- Lower housing and chassis of a robotic mower; keeps electronics dry (IP44).
- Datum: ground under the drive axle; x across, y rearward, z up, mm.
- Wheel drives: axis y 0, z 112; faces x ±129; Ø42 motors pass inward; screws 56 (y) × 34 (z).
- Casters (±62, −358): 608 bearings, undersides z 90 and 112; Ø22 × 5 seal below.
- Cutting unit (0, −185): seat z 106, opening Ø100, four screws on Ø122.
- Battery 105 × 71 × 49 high, from below at (0, 65); hatch screws 126 × 40.
- Boards: holes 134 × 98 about (0, −16), z 142; 140 × 54 about (0, −284), z 118; the handle's lift board, two holes 24 apart (x) about (−92, 44), z 93.9.
- Contact carrier: under z 84, screws x ±14, y −364 and −338.
- Switch: rear wall, x 75, z 106.
- Charging wires: grommet in a Ø10 hole, front wall, x 0, z 124.
- Handle: Ø4 pins, y 74, z 71; arms 26 wide, x ±92; two springs bear on the floor from below at (±92, 92).
- Cover: joint z 149, 5 mm sponge cord.
- Loads: handle 180 N rearward; wheels 6 N m.
- 20,000 yearly.

One piece has to hold wheels, casters and cutter in line and stay watertight, so I mould it in PP-GF30, which is stiff and takes up almost no water. Walls are 3.5 mm, with floor ribs 14 mm high and 2.2 mm thick.

The floor lies at z 84 and rises in two places: to a ring at z 106 for the cutting unit, and to a closed box over the battery, with one hole for its lead. Pads stand 10 mm out from the side walls to meet the wheel drives, with 45 mm bores for the 42 mm motors. Caster bearings sit in towers, in seats 0.06 mm under size.

The rim has a groove 3.4 mm deep, which squeezes the 5 mm cord by a third. Screw ears stand outside it, so no screw pierces the dry side.

Each of the four handle lugs takes 45 N, 13 mm below the floor. At its 19 × 3.5 mm root that is about 3 MPa. Slides form the pads, the switch opening, the grommet's hole in the front wall and the pin holes in the handle lugs.

CAD program (build123d, mm):

```python
"""Tub."""

import math
from build123d import *

CORNER_R = 2
THIN_R = 1
LUG_X = 30
HINGE_PIN = 4
AXLE_Z = 112  # height of the wheels' axis
PAD_X = 129
PAD_SCREWS = (56, 34)
PAD_BORE = 45
SEAT_PRESS = 0.06  # bearing seats are this much under size; each ring is also shut in along its axis
CASTER_AT = (62, -358)
STEM_BEARINGS = (90, 112)  # undersides of the two 608 bearings
WALL = 3.5
FLOOR, RIM = 84, 149
TUB_PLAN = [(72, -380, 22), (119, -325, 30), (119, 117, 24)]
GROOVE_W = 6.8
GROOVE_DEEP = 3.4
FLANGE = 9
EAR = 15.5  # the cover screws stand this far outside the wall
EARS = [(0, -380, 270), *((s * 95.5, -352.5, 270 + s * 49.5) for s in (1, -1)), *((s * 119, y, 90 - s * 90) for s in (1, -1) for y in (-265, -175, -60, 60)), (55, 117, 90), (-55, 117, 90)]
BAY_Y, BAY_PLAN, BAY_TOP = 65, (107.5, 73.5, 4), 133
HATCH_SCREWS = (126, 40)
SWITCH_AT = (75, 106)
SWITCH_PANEL = 2
LEAD_HOLE = (0, BAY_Y)
GROMMET_Z = 124
CARRIER_SCREWS = [(s * 14, y) for s in (1, -1) for y in (-364, -338)]
MAIN_AT = (0, -16, 142)
MAIN_HOLES = (134, 98)
NOSE_AT = (0, -284, 118)
NOSE_HOLES = (140, 54)
BOARD_T = 1.6
LIFT_HOLES = (24, 0)
LIFT_STAND = 6.4
HANDLE_X = 92
HANDLE_W = 26
HANDLE_PIVOT = (74, 71)
HANDLE_PLAY = 0.5
HEEL_Y = 44
HANDLE_SPRING_Y = 92
DISC_Y = -185
SEAT_Z = 106
SEAT_BORE = 50
DRUM_SCREW_R = 61
CUT = Mode.SUBTRACT


def lean(height, degrees):
    return abs(height) * math.tan(math.radians(degrees))


def polar(r, degrees):
    return r * math.cos(math.radians(degrees)), r * math.sin(math.radians(degrees))


def both(half):
    """A whole plan from its right half, given front to rear."""
    return [*half, *((-x, *rest) for x, *rest in half[::-1])]


def oblong(w, h, r=0, x=0, y=0):
    return [(x + a * w / 2, y + b * h / 2, r) for a, b in ((1, -1), (1, 1), (-1, 1), (-1, -1))]


def grid(size, at=(0, 0)):
    """The corners of an oblong; its two ends if it has no width."""
    return list(dict.fromkeys((x, y) for x, y, _ in oblong(*size, 0, *at[:2])))


def outline(corners, grow=0, z=0):
    """A closed wire through corners (x, y[, radius]), counter-clockwise, set out by grow."""
    points, bends = [Vector(c[0], c[1], z) for c in corners], []
    for k, corner in enumerate(corners):
        a, b = (points[k] - points[k - 1]).normalized(), (points[(k + 1) % len(points)] - points[k]).normalized()
        turn = math.atan2(a.cross(b).Z, a.dot(b))
        out = Vector(a.Y + b.Y, -a.X - b.X, 0).normalized()
        tip = points[k] + out * grow / math.cos(turn / 2)
        r = max(corner[2] + math.copysign(1, turn) * grow, 0.2) if corner[2:] and corner[2] else 0
        reach, sag = r * abs(math.tan(turn / 2)), r / math.cos(turn / 2) - r
        bends.append((tip - a * reach, tip - out * math.copysign(sag, turn), tip + b * reach))
    edges = []
    for (start, middle, end), following in zip(bends, bends[1:] + bends[:1]):
        edges += [Edge.make_three_point_arc(start, middle, end)] if (end - start).length > 1e-6 else []
        edges += [Edge.make_line(end, following[0])] if (following[0] - end).length > 1e-6 else []
    return Wire(edges)


def prism(corners, z0, z1, draft=0, grow=0, edge=0):
    """The plan at z0 raised to z1, narrowing by draft, with its far edge rounded."""
    if draft:
        solid = Solid.make_loft([outline(corners, grow, z0), outline(corners, grow - lean(z1 - z0, draft), z1)], ruled=True)
    else:
        solid = Solid.extrude(Face(outline(corners, grow, z0)), (0, 0, z1 - z0))
    return solid.fillet(edge, solid.faces().sort_by(Axis.Z)[-1 if z1 > z0 else 0].edges()) if edge else solid


def turned(*points):
    """A body of revolution about z through (r, z[, corner radius])."""
    return Solid.revolve(Plane.XZ * Face(outline(points)), 360, Axis.Z)


def peg(d, z0, z1, draft=0):
    """A round boss or hole of diameter d at z0, narrowing towards z1."""
    return turned((0, z0), (d / 2, z0), (d / 2 - lean(z1 - z0, draft), z1), (0, z1))


def bore(d, mouth, end, draft=0, lead=0.4):
    """A hole with a lead-in at its mouth."""
    way = math.copysign(lead, end - mouth)
    return turned((0, mouth), (d / 2 + lead, mouth), (d / 2, mouth + way), (d / 2 - lean(end - mouth, draft), end), (0, end))


def rib(a, b, t, z0, z1, draft=0.5):
    """A rib from a to b in plan, t thick at its root z0."""
    angle = math.degrees(math.atan2(b[1] - a[1], b[0] - a[0]))
    return Pos((a[0] + b[0]) / 2, (a[1] + b[1]) / 2) * Rot(0, 0, angle) * prism(oblong(math.dist(a, b), t), z0, z1, draft)


def gusset(r0, r1, t, root, tip):
    """A triangular rib along +x: out to r1 at its root, to r0 at its tip."""
    return Solid.make_loft([outline(oblong(r1 - r0 + 0.6, t, 0, (r0 + r1 - 0.6) / 2), 0, root), outline(oblong(0.6, t - 2 * lean(tip - root, 0.6), 0, r0 - 0.3), 0, tip)], ruled=True)


def lug(x, t, y, z, root, r, spread):
    """A hinge lug t thick from x on, round about (y, z), spreading towards its root."""
    way, sign = math.copysign(1, z - root), math.copysign(1, t)
    tip = z + way * r
    side = Plane.YZ * prism([(y - r - lean(tip - root, spread), root), (y + r + lean(tip - root, spread), root), (y + r, tip, r - 0.05), (y - r, tip, r - 0.05)], x - 2 * sign, x + t + 2 * sign)
    return (side & prism(oblong(abs(t), 6 * r, 0, x + t / 2, y), root, tip, 0.5)).solid()


def level(edges, low, high=None):
    """Those of the edges that lie at one height, or between two."""
    return [e for e in edges if all(low - 0.01 < (e @ t).Z < (low if high is None else high) + 0.01 for t in (0, 0.5, 1))]


def crease(solid, edge):
    """1 on a sharp outside edge, -1 in a sharp inside corner, else 0."""
    ways = [face.normal_at(edge @ 0.5) for face in solid.faces() if edge in face.edges()]
    if ways[0].get_angle(ways[-1]) < 20:
        return 0
    return -1 if solid.is_inside(edge @ 0.5 + (ways[0] - ways[1]) * 0.05) else 1


def cross_hole(d, y, z, x0=-2 * LUG_X, x1=2 * LUG_X):
    return Pos(0, y, z) * Rot(0, 90, 0) * peg(d, x0, x1)


def ear_places():
    return [Location((x, y), angle) * Pos(EAR, 0) for x, y, angle in EARS]


def ear_plan():
    return [(FLANGE - EAR - 1, -9), (6, -5, 4.5), (6, 5, 4.5), (FLANGE - EAR - 1, 9)]


def pad_plane(side):
    """On a wheel's axis at x = 0, with z pointing out through that wheel."""
    return Plane((0, 0, AXLE_Z), x_dir=(0, side, 0), z_dir=(side, 0, 0))


def tub_body(inset=0):
    return prism(both(TUB_PLAN), RIM, FLOOR + inset, 1, -inset, edge=5 - inset)


def bay_body(grow=0):
    return prism(oblong(*BAY_PLAN, 0, BAY_Y), FLOOR, BAY_TOP + grow, 0.7, grow, edge=CORNER_R + grow)


def seat_body(grow=0):
    return Pos(0, DISC_Y) * turned((0, FLOOR), (71 + grow, FLOOR), (67.5 + grow, SEAT_Z - WALL + grow, CORNER_R + grow * 0.7), (0, SEAT_Z - WALL + grow))


CASTERS = [(s * CASTER_AT[0], CASTER_AT[1]) for s in (1, -1)]
DRUM_SCREWS = [(x, DISC_Y + y) for x, y in (polar(DRUM_SCREW_R, 45 + 90 * k) for k in range(4))]
UNDER_SCREWS = [*grid(HATCH_SCREWS, (0, BAY_Y)), *CARRIER_SCREWS]
TOWER_TOP = STEM_BEARINGS[1] + 7


def pad_holes():
    wall_x = TUB_PLAN[1][0]
    return [bore(PAD_BORE, PAD_X, wall_x - WALL - 1.5, 0.5), *(Pos(x, y) * bore(3.4, PAD_X, wall_x - 2.2, 0.3) for x, y in grid(PAD_SCREWS))]


def grommet_hole(y0=TUB_PLAN[0][1] - 1):
    return Pos(0, 0, GROMMET_Z) * Rot(-90, 0, 0) * peg(10, y0, TUB_PLAN[0][1] + WALL + 1)


SWITCH_Y = TUB_PLAN[2][1] - lean(RIM - SWITCH_AT[1] + 4, 1) - WALL + SWITCH_PANEL
SWITCH_SEAT = Plane((SWITCH_AT[0], SWITCH_Y, SWITCH_AT[1]), x_dir=(1, 0, 0), z_dir=(0, 1, 0)).location
HANDLE_LUGS = [(s * (HANDLE_X + way * (HANDLE_W / 2 + HANDLE_PLAY)), s * way * WALL) for s in (1, -1) for way in (1, -1)]
HANDLE_SPRINGS = [(s * HANDLE_X, HANDLE_SPRING_Y) for s in (1, -1)]
HANDLE_SENSOR = Pos(-HANDLE_X, HEEL_Y, FLOOR + WALL + LIFT_STAND + BOARD_T) * Rot(180, 0, 0)


def switch_hole(reach=5):
    return SWITCH_SEAT * (prism(oblong(19.2, 12.9), -SWITCH_PANEL - 1, 0) + prism(oblong(23, 17, 1), 0, reach, -5))


def lift_bosses(sensor):
    """The two bosses of a lift board, and their pilot holes."""
    spots = [sensor * Pos(at) for at in grid(LIFT_HOLES)]
    return [at * peg(6.2, BOARD_T, BOARD_T + LIFT_STAND + 0.5, -1) for at in spots], [at * bore(2.3, BOARD_T, BOARD_T + 8.5, 0.3) for at in spots]


plan, inside, wall_x = both(TUB_PLAN), FLOOR + WALL, TUB_PLAN[1][0]
with BuildPart() as tub:
    add(tub_body())
    add(Solid.make_loft([outline(plan, -1, RIM - 7.4), outline(plan, FLANGE - 0.2, RIM - 6.6), outline(plan, FLANGE, RIM)], ruled=True))
    fillet(level(tub.edges(Select.NEW), RIM - 8, RIM - 6), CORNER_R)
    add([pad_plane(side) * peg(52.4, wall_x - WALL, PAD_X, 0.9) for side in (1, -1)])  # pads for the motor mounts
    fillet(tub.edges(Select.NEW), THIN_R)
    for side in (1, -1):
        pad = [*(Pos(x, y) * peg(9.4, wall_x - 2, PAD_X, 1) for x, y in grid(PAD_SCREWS)),
               *(rib((x * 0.75, y * 0.75), (x, y), 2.4, wall_x - 2, PAD_X) for x, y in grid(PAD_SCREWS))]
        add([pad_plane(side) * solid for solid in pad])
    add(tub_body(WALL), mode=CUT)
    with Locations(*ear_places()):
        add([prism(ear_plan(), RIM, RIM - WALL, 1), peg(9, RIM, RIM - 15, 1), rib((FLANGE - EAR - 1, 0), (-3, 0), 2.2, RIM - 1, RIM - 6.2)])
        add(bore(3.4, RIM, RIM - 12.5, 0.3), mode=CUT)
    add(prism(plan, RIM, RIM - GROOVE_DEEP, 1, GROOVE_W) - prism(plan, RIM, RIM - GROOVE_DEEP, -1), mode=CUT)
    add([bay_body(WALL), seat_body(WALL)])
    fillet(level(tub.edges(Select.NEW), inside), CORNER_R)
    with Locations(*CASTERS):
        add(peg(28.4, inside, TOWER_TOP, 0.6))
        fillet([e for e in level(tub.edges(Select.LAST), inside) if crease(tub.part, e) < 0], THIN_R)
        with PolarLocations(0, 3, 90, 120 * 3):
            add(gusset(13.8, 17, 2, inside, inside + 22))
    ribs = [((-116, -108), (116, -108)), ((-116, -266), (116, -266)), ((0, -108), (0, 26)), *(((s * 56, -347), (s * 56, -266)) for s in (1, -1)), ((-52, -351), (52, -351)),
            ((-116, -32), (116, -32)), *(((s * 82, -266), (s * 82, -32)) for s in (1, -1)),
            *(((s * x, y), (s * 116, y)) for s in (1, -1) for x, y in ((82, DISC_Y), (54, 31), (54, 75)))]
    add([rib(a, b, 2.2, inside - 0.5, inside + 14) for a, b in ribs])
    for at, holes in ((MAIN_AT, MAIN_HOLES), (NOSE_AT, NOSE_HOLES)):
        with Locations(*grid(holes, at)):
            add([peg(6, at[2], at[2] - 10, -0.6), peg(9.6, at[2] - 9.5, inside - 0.5, -0.6)])
            add([bore(2.3, at[2], at[2] - 9.5, 0.3), peg(5.6, at[2] - 11.7, FLOOR, -0.6)], mode=CUT)
    with Locations(*UNDER_SCREWS):
        add(peg(9, inside - 0.5, FLOOR + 14.5, 1))
        add(bore(3.4, FLOOR, FLOOR + 12, 0.3), mode=CUT)
    add([lug(x, t, *HANDLE_PIVOT, FLOOR + 0.5, 5.5, 12) for x, t in HANDLE_LUGS])
    fillet(level(tub.edges(Select.NEW), FLOOR), CORNER_R)
    add(cross_hole(HINGE_PIN + 0.2, *HANDLE_PIVOT, -wall_x, wall_x), mode=CUT)
    with Locations(*HANDLE_SPRINGS):
        add(turned((2, FLOOR + 0.5), (3.8, FLOOR + 0.5), (3.6, FLOOR - 4), (2.1, FLOOR - 4)))
    bosses, pilots = lift_bosses(HANDLE_SENSOR)
    add(bosses)
    add([bay_body(), seat_body(), *pilots], mode=CUT)
    with Locations(*DRUM_SCREWS):
        add(peg(8.6, SEAT_Z - 1, SEAT_Z - 14.5, 1))
        add(bore(3.4, SEAT_Z, SEAT_Z - 12, 0.3), mode=CUT)
    with Locations(*CASTERS):  # seats of a 12 x 22 x 5 lip seal and two 608 bearings
        add([bore(22 - SEAT_PRESS, FLOOR, STEM_BEARINGS[0] + 7), peg(20, STEM_BEARINGS[0], STEM_BEARINGS[1] + 1, 0.5), bore(22 - SEAT_PRESS, TOWER_TOP, STEM_BEARINGS[1])], mode=CUT)
    add([Pos(0, DISC_Y) * peg(2 * SEAT_BORE, SEAT_Z - WALL, SEAT_Z), Pos(LEAD_HOLE) * peg(20, BAY_TOP, BAY_TOP + WALL), grommet_hole(), switch_hole(),
         *(pad_plane(side) * hole for side in (1, -1) for hole in pad_holes())], mode=CUT)

result = tub.part
```
